- Stiffens the rim of a thin, domed nose hatch on a drone, and presses on its seal.
- Datum: a line across the hatch, 16 mm ahead of its rear end on the centreline, in the rim's plane; distances run forward.
- Inside half-width of the hatch, about 4 mm above the rim: 83 mm at 0, 112 at 160, 127 from 310 to 460, 103 at 580, 66 at 660. It closes at about 711. The shell narrows upwards.
- The rear stays open for the wing's nose, which the hatch overlaps.
- A foam seal, 4 mm wide and 3 mm thick, runs along the outer edge below, and is squeezed to 2.2 mm.
- Three 4 mm pegs locate the hatch: one on the centreline near the nose, two at 247. All stand 8 mm inside the shell.
- Batteries and payload are lifted out through the middle.
- 40 a year.

The rim needs a flat, stiff face for the seal and an open middle for the batteries. A horseshoe of 3 mm plywood, laser-cut and glued into the shell, gives both without a tool.

I take its outline at the upper face. The shell narrows upwards, so that face is the tight one; the wedge left at the lower edge fills with glue.

The band is 14 mm wide. The outer 4 mm press on the seal. The peg holes are 4.1 mm and centred 8 mm in, which leaves about 2 mm between seal and hole and 4 mm of wood on the inner side. A 10 mm band would break out at the pegs, and a wider one than this would only take room from the opening.

CAD program (CadQuery, mm):

```python
"""Hatch frame. y runs aft, and the datum line lies at y = 10; z runs up from the middle of the plywood."""

import math
import cadquery as cq

POD_WALL = 1.5
GLUE = 0.1  # glue line at a rib, frame or tube
PLY = 3
POD = ((-730, 0, 76, 76, 76, 2.2, 2.05), (-720, 27, 48, 77, 98, 2.3, 2.05), (-690, 52, 26, 81, 123, 2.4, 2.05), (-640, 79, 11, 85, 157, 2.5, 2.05),
       (-560, 113, -5, 91, 198, 2.5, 2.05), (-440, 139, -19, 100, 234, 2.5, 2.05), (-300, 144, -22, 110, 254, 2.5, 2.05), (-150, 139, -20, 122, 264, 2.5, 2.05),
       (-20, 132, -16, 131, 269, 2.5, 2.05), (130, 123, -11, 142, 279, 2.5, 2.05), (270, 111, -6, 153, 290, 2.5, 2.05), (345, 103, -1, 158, 294, 2.5, 2.05),
       (420, 92, 22, 164, 296, 2.5, 2.05))
SEAM_Z = 243
SEAM_SLOPE = 10.4
SILL_WIDTH = 14
SILL_END = 10
SEAL_GAP = 2.2
PEG_IN = 8
SEAM = cq.Location((0, 0, SEAM_Z), (1, 0, 0), SEAM_SLOPE)


def hit(body, start, way):
    """Where a ray from inside a body meets its surface, and the body's normal there."""
    start, way = cq.Vector(*start), cq.Vector(*way).normalized()
    inside = cq.Edge.makeLine(start, start + way * 1000).intersect(body)
    end = max(inside.Vertices(), key=lambda v: (v.Center() - start).Length)
    face = min(body.Faces(), key=lambda f: f.distance(end))
    return end.Center(), face.normalAt(end.Center())


def curve(points, periodic=False):
    return cq.Edge.makeSpline(points, periodic=periodic, parameters=list(range(len(points) + periodic)))


def blend(knots, values, at):
    """A smooth curve through the values that never overshoots them."""
    rates = [(b - a) / (q - p) for a, b, p, q in zip(values, values[1:], knots, knots[1:])]
    slopes = [rates[0], *(2 * a * b / (a + b) if a * b > 0 else 0 for a, b in zip(rates, rates[1:])), rates[-1]]
    k = min(max(sum(knot <= at for knot in knots) - 1, 0), len(rates) - 1)
    step = knots[k + 1] - knots[k]
    t = (at - knots[k]) / step
    return (1 - t) ** 2 * ((1 + 2 * t) * values[k] + t * step * slopes[k]) + t * t * ((3 - 2 * t) * values[k + 1] + (t - 1) * step * slopes[k + 1])


def hull_rings(rows, inset, start, count=34, around=32):
    """Points round a smooth body along y through rows, inset under its surface; a first row without width is a round nose. Each ring begins at start, in turns from +x."""
    nose = rows[0][1] == 0
    knots = [math.sqrt(row[0] - rows[0][0]) if nose else row[0] for row in rows]

    def point(s, angle):
        half, bottom, mid, top, above, below = (blend(knots, [row[i] for row in rows], s) for i in range(1, 7))
        c, n = math.cos(angle), math.sin(angle)
        high, power = (top - mid, above) if n > 0 else (mid - bottom, below)
        full = (abs(c) ** power + abs(n) ** power) ** (-1 / power)
        return cq.Vector(half * c * full, rows[0][0] + s * s if nose else s, mid + high * n * full)

    rings, first = [], 0.5 if nose else knots[0]
    for i in range(count + 1):
        s, ring = first + (knots[-1] - first) * i / count, []
        for k in range(around):
            angle = 2 * math.pi * (k / around + start)
            normal = (point(s + 0.01, angle) - point(s - 0.01, angle)).cross(point(s, angle + 0.001) - point(s, angle - 0.001)).normalized()
            ring.append(point(s, angle) - normal * inset)
        if i in (0, count):
            level = sum(p.y for p in ring) / around
            ring = [cq.Vector(p.x, level, p.z) for p in ring]
        rings.append(ring)
    return rings


def through(rings):
    return cq.Solid.makeLoft([cq.Wire.assembleEdges([curve(ring, periodic=True)]) for ring in rings])


def hull(rows, inset=0.0, start=0.5):
    return through(hull_rings(rows, inset, start))


# the pod's inside, in the hatch's frame
POD_INSIDE = hull(POD, POD_WALL).moved(SEAM.inverse)


def sill_edge(z, inset=GLUE):
    """The left half of the pod's inner outline, z over the hatch's plane and inset, from the nose back."""
    bow = -650
    rays = [((0, bow, z), (math.sin(math.radians(a)), -math.cos(math.radians(a)), 0)) for a in (0, 12, 26, 44, 66, 90)]
    rays += [((0, bow + (SILL_END - bow) * k / 16, z), (1, 0, 0)) for k in range(1, 17)]
    found = [hit(POD_INSIDE, *ray) for ray in rays]
    return [cq.Vector(p.x, p.y) - cq.Vector(n.x, n.y).normalized() * inset for p, n in found]


def peg_places():
    edge = sill_edge(SEAL_GAP / 2 + PLY, PEG_IN)
    return [(0, edge[0].y), (edge[15].x, edge[15].y), (-edge[15].x, edge[15].y)]


def sill(z, width):
    """The outline of a horseshoe that fits the shell z over the hatch's plane."""
    outer, inner = (
        [(-p.x, p.y) for p in half[:0:-1]] + [(p.x, p.y) for p in half]
        for half in (sill_edge(z), sill_edge(SEAL_GAP / 2 + PLY, width))
    )
    return (
        cq.Workplane("XY")
        .spline(outer)
        .lineTo(*inner[-1])
        .spline(inner[-2::-1], includeCurrent=True)
        .close()
    )


# half the thickness to each side of z = 0
result = (
    sill(SEAL_GAP / 2 + PLY, SILL_WIDTH)
    .pushPoints(peg_places())
    .circle(4.1 / 2)
    .extrude(PLY / 2)
    .mirror("XY", union=True)
)
```
